- Closes a toy's greased gearbox and carries one end of its pins and shafts; 100,000 a year.
- Datum: (back, up) from the axle; z outward from the case's rim.
- 2 mm pins, ending at z = 1.3: first (−0.95, 36.02), second (−0.95, 24.77), third (1.13, 12.95), take-off (−12.54, 27.87). Gears below them end at z = −6.7, −3.6, −0.5, −0.5. Seats in the case: 1.7, 4.8, 7.9, 7.9 mm.
- Pin positions scatter ±0.13 mm between mouldings.
- 3 mm shafts at (0, 0) and (−25.10, 31.24), with 6 mm clips up to z = 4.0; hubs start at 7.4.
- Case screws, 2.6 mm: (−24.4, 46.5), (11.8, 30), (−38.5, 27.5).
- Chassis post for an upright screw: 16 ahead, top 22.5 up, z = 5.6.
- A rib of the toy's body stands over the lid's shroud: 3.3 to 4.7 back, underside 24.5 up, from z = 2.0 outward.
- A 6.1 mm flat cable passes (−10, 42.5) at z = 4.9, clear of a crank.
- Third pin: 10 N; others: 6 N.

Four close holes would fight the ±0.13 mm scatter, so only two pins locate the lid. The first has the shortest seat in the case and needs support, so it gets a round 2.02 mm hole. The third gets a slot of 2.02 × 2.3 mm that points at the first. It takes up the scatter along the line between them and stops the lid turning. The other two have 2.3 mm holes and stand on their deep seats in the case.

The lid is a 1.6 mm ABS plate. Its 4.3 mm bosses reach to 0.2 mm from the gears and keep at least 1 mm of wall round the holes, behind their lead-ins.

Each shaft runs in a 3.12 mm bore, 2.7 mm long, behind a 7 mm pocket for spring and clip. The bearings end 0.3 mm short of the hubs. A shroud round the axle's bearing ends 0.6 mm short of the wheel's hub. It passes 0.15 mm under the body's rib, which comes to rest on it when the toy is pressed down. A forked foot takes the chassis screw, and two ribs hold the cable. All holes run along the mould's pull except the foot's, which is open at its side.

The part in FreeCAD (millimetres):

```python
"""Gear lid, with x back and y up; the axle is at (60, 12) and the case's rim at z = 16.6. The first gear's pin locates it in a round hole, and the third's clocks it in a slot that points at the first; the other two pins have room all round."""

import math
import FreeCAD as App
import Part
from FreeCAD import Vector

TRUNK_RIB = 1.4
WALL = 2.0
THIN = 1.6
RIB = 1.2
DRAFT = 0.7
CLEAR = 2.9
WELL = 5.4
AXLE = (60, 12)
WHEEL_X = 27.5
WHEEL_WIDE = 7
MODULE = 0.5
FACE = 2.5
PINION_FACE = 3.6
GEAR_STEP = 3.1
MOTOR_TEETH, AXLE_TEETH, CLUTCH_TEETH = 10, 26, 40
GEARS = {"first": (33, 10), "second": (35, 12), "third": (36, 26), "take-off": (36, 12)}
CASE_FLOOR, CASE_DEEP, FIRST_PLANE = 3, 13.6, 3.8
SHAFT = 3
RUN = 0.12
PIN_D = 2
PIN_LONG = 16
PIN_FIT, PIN_ROOM, PIN_LEAD = 0.02, 0.3, 0.25  # the gear lid's play on the pins where they locate it and where they don't, and its lead-in
CLIP = (2.3, 6, 0.6)
CASE_FEET = ((-3.2, 28.5), (22.2, 44))
FOOT_Z = 34.5
CLUTCH_SPRING = 4.4
CABLE_FORK = (21.5, 50, 54.5)


def step(start, length, angle):
    return (start[0] + length * math.cos(math.radians(angle)), start[1] + length * math.sin(math.radians(angle)))


def bearing(a, b):
    return math.degrees(math.atan2(b[1] - a[1], b[0] - a[0]))


SLOPE = math.tan(math.radians(DRAFT))
AT = {"axle": AXLE, "third": step(AXLE, MODULE * (AXLE_TEETH + GEARS["third"][1]) / 2, 85)}
AT["second"] = step(AT["third"], MODULE * (GEARS["third"][0] + GEARS["second"][1]) / 2, 100)
AT["first"] = step(AT["second"], MODULE * (GEARS["second"][0] + GEARS["first"][1]) / 2, 90)
AT["motor"] = step(AT["first"], MODULE * (GEARS["first"][0] + MOTOR_TEETH) / 2, 150)
AT["take-off"] = step(AT["second"], MODULE * (GEARS["take-off"][0] + GEARS["second"][1]) / 2, 165)
AT["crank"] = step(AT["take-off"], MODULE * (GEARS["take-off"][1] + CLUTCH_TEETH) / 2, 165)
PLANE = {name: FIRST_PLANE + k * GEAR_STEP for name, k in (("first", 0), ("second", 1), ("third", 2), ("take-off", 2), ("axle", 3), ("crank", 3))}
CASE_TOP = CASE_FLOOR + CASE_DEEP
PIN_FROM = CASE_FLOOR - 1.1
CLAMP_SCREWS = (step(AT["motor"], 15, 160), step(AT["motor"], 15, -20))
CASE_SCREWS = (CLAMP_SCREWS[0], (71.8, 42), (21.5, 39.5))
SPRING_SEAT = PLANE["crank"] + FACE + CLUTCH_SPRING
HUB_X = WHEEL_X - WHEEL_WIDE / 2
BEARING_END, POCKET_FLOOR = HUB_X - 0.3, SPRING_SEAT + CLIP[2] + 0.4


def post(at, d, root, tip, flare=0.0, draft=True):
    """A round post or hole along z, d across at its tip and drafted from its root. flare chamfers the root."""
    way, r = math.copysign(1, tip - root), d / 2
    wide = r + SLOPE * abs(tip - root) * draft
    start = [(wide + flare, root), (wide, root + way * flare)] if flare else [(wide, root)]
    return turned([(0, root), *start, (r, tip), (0, tip)]).translated(Vector(at[0], at[1], 0))


def slab(outline, root, tip):
    """An outline carried straight along z from root to tip."""
    return Part.Face(outline.translated(Vector(0, 0, root))).extrude(Vector(0, 0, tip - root))


def loft(start, root, end, tip):
    """A ruled body from the outline start at z = root to the outline end at z = tip."""
    return Part.makeLoft([start.translated(Vector(0, 0, root)), end.translated(Vector(0, 0, tip))], True, True)


def rib(x0, x1, y0, y1, root, tip):
    """A rectangular rib or notch along z with these sides at its tip."""
    start, end = (
        polygon([Vector(x0 - g, y0 - g, 0), Vector(x1 + g, y0 - g, 0), Vector(x1 + g, y1 + g, 0), Vector(x0 - g, y1 + g, 0)])
        for g in (SLOPE * abs(tip - root), 0)
    )
    return loft(start, root, end, tip)


def polygon(points):
    return Part.makePolygon(points + points[:1])


def turned(profile):
    """The solid that a profile of (radius, z) sweeps round z."""
    return Part.Face(polygon([Vector(r, 0, z) for r, z in profile])).revolve(Vector(0, 0, 0), Vector(0, 0, 1), 360)


def belt(circles, grow=0.0):
    """The outline that runs anticlockwise round circles (x, y, radius); a negative radius is a hollow corner."""
    circles = [(x, y, r + grow) for x, y, r in circles]
    pairs = list(zip(circles, circles[1:] + circles[:1]))
    normals = [bearing(a, b) - math.degrees(math.acos((a[2] - b[2]) / math.dist(a[:2], b[:2]))) for a, b in pairs]
    edges = []
    for k, (a, b) in enumerate(pairs):
        sweep = (normals[k] - normals[k - 1]) % 360 - 360 * (a[2] < 0)
        arc = [Vector(*step(a, a[2], normals[k] - sweep * f), 0) for f in (1, 0.5, 0)]
        edges.append(Part.Arc(*arc).toShape())
        edges.append(Part.LineSegment(arc[2], Vector(*step(b, b[2], normals[k]), 0)).toShape())
    return Part.Wire(edges)


def case_foot(grow=0.0):
    return belt([(*AT["axle"], 7.6), (*AT["third"], 10.5)], grow)


def case_outline(grow=0.0):
    return belt([(*AT["axle"], 7.6), (*AT["third"], 10.5), (*AT["first"], 9.3), (*AT["motor"], 6), (*AT["crank"], 11), (47.6, 26.9, -2.6)], grow)


def case_lugs():
    return [belt([(*at, 2.9), (*step(at, 2.6, bearing(at, AT["take-off"])), 2.9)]) for at in CASE_SCREWS]


def mounting_foot(x, y, root):
    """A forked foot on the side of the gearbox, for an upright screw between two cheeks."""
    way = math.copysign(1, x - root)
    foot = rib(y - WELL / 2 - TRUNK_RIB, y + WELL / 2 + TRUNK_RIB, FOOT_Z + 0.04, FOOT_Z + WALL + 3, root, x + way * 2.6)
    notch = rib(y - WELL / 2, y + WELL / 2, FOOT_Z + WALL - 0.04, FOOT_Z + 3 * WALL, x + way * 2.6, x - way * 3.4)
    screw = slab(belt([(0, 0, CLEAR / 2), (0, -way * 4, CLEAR / 2 + 0.1)]), 0, WALL + 2)
    place = App.Placement(Vector(y, FOOT_Z - 1, x), App.Rotation(Vector(1, 0, 0), -90))
    return foot.cut(notch).cut(screw.transformed(place.toMatrix()))


out, bottom = CASE_TOP + THIN, PIN_FROM + PIN_LONG + 0.2
boss = {name: PLANE[name] + FACE + PINION_FACE + 0.2 for name in GEARS}

lid = slab(case_outline(THIN), CASE_TOP, out)
for outline in case_lugs():
    lid = lid.fuse(slab(outline, CASE_TOP, out))
lid = lid.fuse(mounting_foot(*CASE_FEET[1], out - 0.5))

# shroud round the axle's bearing, under the body's rib
shroud_end = BEARING_END - 0.3
shrink = SLOPE * (shroud_end - out)
lid = lid.fuse(loft(case_foot(THIN - 0.5), out, case_foot(THIN - 0.5 - shrink), shroud_end)).removeSplitter()
lid = lid.cut(loft(case_foot(-0.3), shroud_end, case_foot(-0.3 - shrink), out))

# keeps the flat cable off the crank
fork_top, fork_x, fork_y = CABLE_FORK
for y0 in (fork_y + 3.3, fork_y - 3.3 - RIB):
    lid = lid.fuse(rib(fork_x - 2, fork_x + 2, y0, y0 + RIB, out, fork_top + 3))

for name in GEARS:
    lid = lid.fuse(post(AT[name], 4.3, CASE_TOP, boss[name]))
    lid = lid.fuse(post(AT[name], 4.3, out, out + 1))
lid = lid.removeSplitter()
for name, play in (("first", PIN_FIT), ("second", PIN_ROOM), ("take-off", PIN_ROOM)):
    lid = lid.cut(post(AT[name], PIN_D + play, boss[name], bottom, flare=PIN_LEAD, draft=False))

# the third pin's slot, with its lead-in
along = bearing(AT["third"], AT["first"])
half = (PIN_ROOM - PIN_FIT) / 2
slot = [(*step(AT["third"], way * half, along), (PIN_D + PIN_FIT) / 2) for way in (-1, 1)]
lid = lid.cut(loft(belt(slot, PIN_LEAD), boss["third"], belt(slot), boss["third"] + PIN_LEAD))
lid = lid.cut(slab(belt(slot), boss["third"] + PIN_LEAD, bottom))

for name in ("axle", "crank"):  # a bearing, and the pocket for a clutch's spring and clip
    lid = lid.fuse(post(AT[name], 10.2, out, BEARING_END))
    lid = lid.cut(post(AT[name], CLIP[1] + 1, CASE_TOP, POCKET_FLOOR, flare=0.3))
    lid = lid.cut(post(AT[name], SHAFT + RUN, POCKET_FLOOR, HUB_X, flare=0.3, draft=False))
for at in CASE_SCREWS:
    lid = lid.cut(post(at, CLEAR, CASE_TOP, out, draft=False))

result = lid.removeSplitter()
Part.show(result)
```
